A toy robot looks out through its nose, and the gap round the camera must look like a neat dark nose. Datum: the seat inside the shell, on the lens axis, z forward.

The shell has an 8.5 mm hole in a seat ring 11.5 mm across at z 0. Its skin crosses the axis at z 5.8, slopes 22° with the top set back, and is dished 1.2 mm deep there. The camera has its own cover glass. Its barrel is 5.5 mm across and ends at z 3; its square holder reaches z -2; the lens sees 65°. Two camera posts, 4.4 mm across, pass 10 mm to the left and right of the axis.

The piece goes in from behind before the camera, carries no load and must not turn. Indoor use, 50,000 a year.

Since the camera brings its own glass, a second pane would add only reflections and dust. I make an open bezel in black ABS, injection moulded, with its colour right through.

The sleeve is 8.4 mm across to enter the 8.5 mm hole, and its bore leaves about 0.2 mm round the barrel. The front is cut at the shell's 22° slope, 1.2 mm under the skin, so it lies flush with the floor of the dish.

At its longest side the bore's edge is 2.7 mm in front of the barrel and 2.95 mm from the axis. That is 48°, so it stays out of the lens's 32.5° half angle.

A slanted face must not turn. The 1.1 mm flange is therefore about 19 mm long, with a notch round each camera post at 0.3 mm of play. It also gives the glue its area and stops 0.9 mm short of the camera's holder. A core pin forms the bore, and no slide is needed.

The model, in build123d:

```python
"""Nose window."""

import math
from build123d import *

DRAFT = 0.5
FIT = 0.3  # play round what lies in a pocket
LEAD_IN = 0.6
HEAD_R = 113
HEAD_HALF_DEPTH = 71
HEAD_Z = 2
NOSE_Z = 63
NOSE_D = 8.5
NOSE_DISH_SINK = 1.2
SMALL = dict(d=2.2, head=4.2, high=1.8, pilot=1.75, clear=2.4, boss=4.4)
NOSE_SEAT_Y, NOSE_SEAT_D, NOSE_FLANGE, NOSE_BORE = -54, 11.5, 1.1, 5.8
CAMERA_SCREW_PITCH = 20
BACK = (0, 1, 0)
FORE = (0, -1, 0)
ON = (Align.CENTER, Align.CENTER, Align.MIN)


def facing(x, y, z, way):
    """A place whose z axis points that way; facing the back, its x runs to the left and its y up."""
    return Location(Plane((x, y, z), x_dir=(-1, 0, 0) if way == BACK else (1, 0, 0), z_dir=way))


def on_face(x, z):
    """The plane that touches the face at x, z."""
    y = -HEAD_HALF_DEPTH * math.sqrt(1 - (x**2 + (z - HEAD_Z) ** 2) / HEAD_R**2)
    return Plane((x, y, z), z_dir=(x / HEAD_R**2, y / HEAD_HALF_DEPTH**2, (z - HEAD_Z) / HEAD_R**2))


def flare(length, angle=DRAFT):
    return length * math.tan(math.radians(angle))


face = Plane(facing(0, NOSE_SEAT_Y, NOSE_Z, FORE).inverse() * Location(on_face(0, NOSE_Z)))
with BuildPart() as window:
    with BuildSketch():  # the flange is clocked between the camera's bosses
        SlotOverall(CAMERA_SCREW_PITCH, NOSE_SEAT_D)
        with GridLocations(CAMERA_SCREW_PITCH, 0, 2, 1):
            Circle(SMALL["boss"] / 2 + FIT, mode=Mode.SUBTRACT)
    extrude(amount=-NOSE_FLANGE)
    with Locations((0, 0, -NOSE_FLANGE)):
        Cone(NOSE_D / 2 - 0.05, NOSE_D / 2 - 0.05 - flare(12), 12, align=ON)
        Cone(NOSE_BORE / 2 + flare(12), NOSE_BORE / 2, 12, align=ON, mode=Mode.SUBTRACT)
    split(bisect_by=face.offset(-NOSE_DISH_SINK), keep=Keep.BOTTOM)
    chamfer(window.faces().sort_by(Axis.Z)[0].inner_wires()[0].edges(), LEAD_IN / 2)

result = window.part
```
